A delivery robot's battery slides in from the rear and must stay put when the robot brakes. Design what it sits in; 300 a year.

Datum: centre of the pack, on top of the steel base plate; x to the side, y rearward, mm.
- Pack 300 x 170 x 105, 9 kg, on a 10 thick felt pad.
- Weld nuts with bolt ends stand up to 8.3 high on the plate at x ±123, y 24 and 84, and 16.2 across.
- The plate has M4 threads at (±80, ±60).
- A strap over the pack holds it down. In front it ends in a tongue 30 wide and 1.9 thick, its underside 120.2 above the plate, which this part must catch.
- Braking at 4 m/s² pushes the pack forward with 36 N. On bumps it may pull up on the strap with its own weight, 90 N.
- The rear stays open for sliding.

The forces are small, so thin sheet will do: DC01, 1.21 thick, laser-cut, with three walls folded up and the rear left open. The side and front walls are 25 high. That is 14 above the pack's underside, enough to guide and stop it, with 1 of play on each side.

In the middle the front wall runs up as a tab 50 wide, with a slot 32 wide for the strap's tongue. This saves a second pair of screws at the front, out of reach behind the pack. Above the slot 10.6 of metal remains. With half the 90 N on it, it bends with 45 × 32/4 / (1.21 × 10.6²/6) = 16 MPa.

Holes of 22 clear the weld nuts, so the tray lies flat on the plate. The rear pair cuts into the open edge. With the sheet and the felt under it, the pack lies 11.2 up, about 3 above the bolt ends. Four 4.5 holes take the M4 screws.

The model, in OpenSCAD:

```openscad
// Battery tray.

$fn = 96;
eps = 0.01;

skin_t = 1.21;
sheet_t = 1.9;
plate_t = 4.76;
clearance_m4 = 4.5;  // ISO 273, medium
castor_h = 128;
castor_holes = [80, 60];
castor_x = 163;
castor_ys = [-219, 272];
base_z = castor_h;
base_top = base_z + plate_t;
battery_size = [300, 170, 105];  // the pack lies across the robot's tail
battery_y = 218;
battery_play = 1;
battery_tray_x = battery_size[0] / 2 + battery_play + skin_t;
battery_tray_y = battery_size[1] / 2 + battery_play + skin_t;
pad_t = 10;  // the pad lifts the pack over the rear castors' bolts
foam_t = 6;
foam_squeeze = 2;
battery_z = base_top + skin_t + pad_t;
battery_screws = [for (x = [80, -80], y = [60, -60]) [x, y]];
nut_way = 22;
nut_ways = [for (a = [1, -1], b = [1, -1])
    [a * (castor_x - castor_holes[0] / 2), castor_ys[1] + b * castor_holes[1] / 2 - battery_y]];
strap_w = 40;
strap_tongue = 30;
strap_h = battery_z + battery_size[2] + foam_t - foam_squeeze - base_top;

x = battery_tray_x;
y = battery_tray_y;
rim = pad_t + 15;
relief = 4;

// Rectangle from the origin, with its corner there rounded.
module round_corner(size, r) {
    hull() {
        translate([r, r]) circle(r);
        polygon([[size[0], 0], size, [0, size[1]]]);
    }
}

// Section of a bent sheet: a floor along x and a wall up y, with the outside of the bend at the origin.
module bent_section(floor_l, wall_h, t) {
    difference() {
        round_corner([floor_l, wall_h], 2 * t);
        translate([t, t]) round_corner([floor_l, wall_h], t);
    }
}

module across() {
    for (side = [0, 1])
        mirror([side, 0]) translate([-x, 0]) bent_section(x + eps, rim, skin_t);
}

// open behind, where the pack slides in
module along() {
    translate([-y, 0]) bent_section(2 * y - relief, rim, skin_t);
}

// the front wall rises to a slot for the strap's tongue
module front_wall() {
    difference() {
        translate([0, rim / 2 + strap_h / 2])
            offset(r = 6) square([strap_w + 10 - 12, strap_h - 12], center = true);
        translate([0, strap_h])
            square([strap_tongue + 2, 2 * sheet_t], center = true);
    }
}

module floor_holes(places, d) {
    for (p = places)
        translate([p[0], p[1], -1]) cylinder(d = d, h = skin_t + 2);
}

difference() {
    union() {
        rotate([90, 0, 0])
            linear_extrude(2 * (y - relief), center = true) across();
        rotate([90, 0, 90])
            linear_extrude(2 * (x - relief), center = true) along();
        translate([0, -y, 0]) rotate([90, 0, 0]) translate([0, 0, -skin_t])
            linear_extrude(skin_t) front_wall();
    }
    floor_holes(battery_screws, clearance_m4);
    floor_holes(nut_ways, nut_way);
}
```
